Background: the timer of a kitchen machine is worked through a closed, clear foil of 122 x 74 mm stuck on a steel panel. This part lies on the foil, hides what should not be seen and guides the finger.

Positions in mm from the foil's centre, x right, y up:
- six keys with 5 mm caps, at (-20, -1.5), (0, -1.5) and (-40, -20, 0 and 20; -26); the panel has an 11 mm hole over each, where the foil gives way
- four lamps of 4 mm, at x -40, -20, 0, 20 and y -13.5
- a display of 30 x 16 mm at (-10, 17)

Keys travel 0.25 mm. Wet, greasy fingers and daily wiping. It must not lift at its edges. Yearly need: 400.

The foil already seals the panel, so this piece only masks and guides. Black PET, 0.5 mm thick, is stiff enough to feel at a hole's edge and takes an adhesive back. A laser cuts it without a tool.

The key holes are 11 mm, the same as those in the panel. A smaller hole would lay stiff mask over the part of the foil that has to bend. Lamp holes are 4.2 mm for the 4 mm lamps. The window is 29 x 15 mm, so it covers the display's edge by 0.5 mm all round.

The outline is 118 x 70 mm with 2 mm corners. That leaves 2 mm of foil showing on every side, so the mask's edge is stuck down on foil throughout. The narrowest strip, below the lower keys, is 3.5 mm.

CAD program (CadQuery, mm):

```python
"""Keypad face. The mask on the foil: its holes lead a finger to the keys."""

import cadquery as cq

KEYPAD = (118, 70)
KEYPAD_T = 0.5
KEY_XS = (-40, -20, 0, 20)
KEY_D = 11
LAMP_D = 4.2
KEYS = [(x, -1.5) for x in KEY_XS[1:3]] + [(x, -26) for x in KEY_XS]
LAMPS = [(x, -13.5) for x in KEY_XS]
DISPLAY_AT, WINDOW = (-10, 17), (29, 15)

window = (
    cq.Workplane("XY")
    .center(*DISPLAY_AT)
    .box(*WINDOW, KEYPAD_T, centered=(True, True, False))
    .edges("|Z")
    .fillet(1.5)
)

face = (
    cq.Workplane("XY")
    .box(*KEYPAD, KEYPAD_T, centered=(True, True, False))
    .edges("|Z")
    .fillet(2)
    .cut(window)
    .faces(">Z")
    .workplane(origin=(0, 0, 0))
    .pushPoints(KEYS)
    .hole(KEY_D)
    .pushPoints(LAMPS)
    .hole(LAMP_D)
)

result = face
```
